At the top of a desk globe's axle something must keep the ball on, and it is the first thing a buyer sees. Measured from the axle's upper shoulder:

- The axle is 8 mm, with a shoulder that is flat out to 6.8 mm diameter. An M5 end rises 8.5 mm from it; the first 2 mm have no thread.
- A loose spacer, with a hole up to 8.6 mm wide, lies 1 mm below the shoulder. It must not come off, and must never be squeezed.
- Tightened by hand to 0.5 N m; if the globe is turned over, it holds the 3 N ball.
- It may rise up to 21 mm along the axle, which leans 25°; more would make the globe taller than its 390 mm.
- It is handled, and should look like old brass.
- Quantity: 10,000 a year

A small round piece that is handled and carries a thread is best turned from bar. Free-cutting brass, C360, gives the right look all through; it gets a tinted lacquer.

The foot is a flat collar 15 mm across and 3.5 mm high. It seats on the axle's shoulder, so tightening never reaches the spacer, and it overlaps the spacer's hole by about 3 mm all round. Above it come a throat, a bead and a ball with a fine ridge, 21 mm in all. The throat is 8.6 mm, which leaves 1.8 mm of brass round the thread, and a 1.5 mm cove at its foot suits a round-nosed tool.

The hole is tapped to 11.5 mm, 3 mm past the axle's tip, and drilled to 14 mm for chips. The finial therefore stops on the shoulder and not on the end of its thread.

The part in CadQuery (millimetres):

```python
"""Finial."""

from math import radians, tan
import cadquery as cq

M5 = 5
M5_CORE = 4.2
DRILL_POINT, THREAD_MOUTH = 118, 0.2
FINIAL_D, FINIAL_H, COLLAR_H, FINIAL_EDGE = 15, 21, 3.5, 0.4
THROAT_D, THROAT_COVE, BEAD_D, BEAD_Z = 8.6, 1.5, 9.8, 6.8
BELT_H, BELT_RISE = 1, 0.2  # the ridge round the finial's ball
FINIAL_TAP, FINIAL_DRILL = 11.5, 14  # depths
POINT_SLOPE = 1 / tan(radians(DRILL_POINT / 2))


def turned(*corners):
    """A solid turned about Z from a closed half section of (r, z)."""
    return cq.Workplane("XZ").polyline(corners).close().revolve()


def tapped_hole(d, core, tap, drill):
    """The room of a blind tapped hole, from z = 0 upward."""
    return turned((0, 0), (d / 2 + THREAD_MOUTH, 0), (d / 2, THREAD_MOUTH), (d / 2, tap), (core / 2, tap),
                  (core / 2, drill), (0, drill + core / 2 * POINT_SLOPE))


r, throat, bead = FINIAL_D / 2, THROAT_D / 2, BEAD_D / 2
ball = r - BELT_RISE
ball_z = FINIAL_H - ball

stem = (
    turned((0, 0), (r, 0), (r, COLLAR_H), (throat, COLLAR_H),
           (throat, BEAD_Z - bead + throat), (bead, BEAD_Z), (bead, FINIAL_H - r), (0, FINIAL_H - r))
    # the cove between collar and throat
    .edges("%CIRCLE").edges(cq.selectors.RadiusNthSelector(0)).edges("<Z").fillet(THROAT_COVE)
    # the collar's two rims
    .edges("%CIRCLE").edges(cq.selectors.RadiusNthSelector(-1)).fillet(FINIAL_EDGE)
    # the bead's lower rim
    .edges("%CIRCLE").edges(cq.selectors.NearestToPointSelector((0, 0, BEAD_Z))).fillet(FINIAL_EDGE)
)
belt = turned((ball - BELT_RISE, ball_z - BELT_H), (r, ball_z), (ball - BELT_RISE, ball_z + BELT_H))

result = (
    cq.Workplane(origin=(0, 0, ball_z))
    .sphere(ball)
    .union(belt)
    .union(stem)
    .cut(tapped_hole(M5, M5_CORE, FINIAL_TAP, FINIAL_DRILL))
)
```
